- Carries a snap-on device up to 54 mm wide, on the front of a steel plate 54 mm wide.
- Device interface: IEC 60715 TH35-15, so 35 mm over the lips and 15 mm deep, with 4 mm free behind each lip.
- Datum: the middle of the rail's back face, which lies on the plate.
- Two M4 screws with 9 mm washers enter the plate at 17.5 mm to either side.
- A wiring duct 18 mm wide and 8.5 mm deep crosses the middle at right angles, flat on the plate. The rail has to hold it down by four feet, each reaching 11 mm sideways, lying 11.4 to 13.5 mm up or down, and 2.2 mm high.
- Load: 100 N of push or pull, which a narrow device may put right over the duct.
- Indoor cabinet air; 40,000 a year.

The standard fixes the hat profile; the duct decides the rest. I press the rail from 1.5 mm DC01 and zinc it, 53 mm long so that it stays inside the plate's width.

An opening 18.4 mm wide goes through floor and walls and leaves only the lips as bridges, each 2.8 × 1.5 mm. With 100 N at mid-gap shared by both lips, each is held at its ends and sees 50 × 18.4 / 8 = 115 N·mm, about 110 MPa. The opening is cut after forming, so that the lips stay straight.

Beside the opening, the floor's bends are cut back 2 mm further on each side and 2.3 mm deep. The duct's feet sit there with 0.1 mm to spare in height, and the screws that hold the rail also keep the duct in place. The screw holes are 4.5 mm.

The part in CadQuery (millimetres):

```python
"""DIN rail."""

import cadquery as cq

SCREW_X = 17.5
RAIL_W, RAIL_TROUGH, RAIL_D, RAIL_T, RAIL_R = 35, 27, 15, 1.5, 0.8
RAIL_L = 53
RAIL_GAP = 18.4
RAIL_NOTCH = 29.4
RAIL_HOLE = 4.5
RAIL_KNEE, RELIEF = RAIL_R + RAIL_T, 2  # the floor's bends are cut back over the duct's feet


def mirrored(half):
    """A closed outline from its half, mirrored in v."""
    return half + [(u, -v, r) for u, v, r in half[::-1]]


inner, outer, lip = RAIL_TROUGH / 2 - RAIL_T, RAIL_TROUGH / 2, RAIL_W / 2
half = [(0, outer, RAIL_KNEE), (RAIL_T - RAIL_D, outer, RAIL_R), (RAIL_T - RAIL_D, lip, 0),
        (-RAIL_D, lip, 0), (-RAIL_D, inner, RAIL_KNEE), (-RAIL_T, inner, RAIL_R)]
outline = mirrored(half)

rail = (
    cq.Workplane("YZ")
    .polyline([p[:2] for p in outline])
    .close()
    .extrude(RAIL_L / 2, both=True)
)
for u, v, r in outline:
    if r:
        rail = rail.edges(cq.selectors.NearestToPointSelector((0, u, v))).fillet(r)

openings = (
    cq.Workplane("XZ")
    .rect(RAIL_GAP, RAIL_NOTCH)
    .pushPoints([(-SCREW_X, 0), (SCREW_X, 0)])
    .circle(RAIL_HOLE / 2)
    .extrude(RAIL_D)
)
reliefs = (
    cq.Workplane("XZ")
    .rarray(1, RAIL_TROUGH - RAIL_KNEE, 1, 2)
    .rect(RAIL_GAP + 2 * RELIEF, RAIL_KNEE)
    .extrude(RAIL_KNEE)
)

result = rail.cut(openings).cut(reliefs)
```
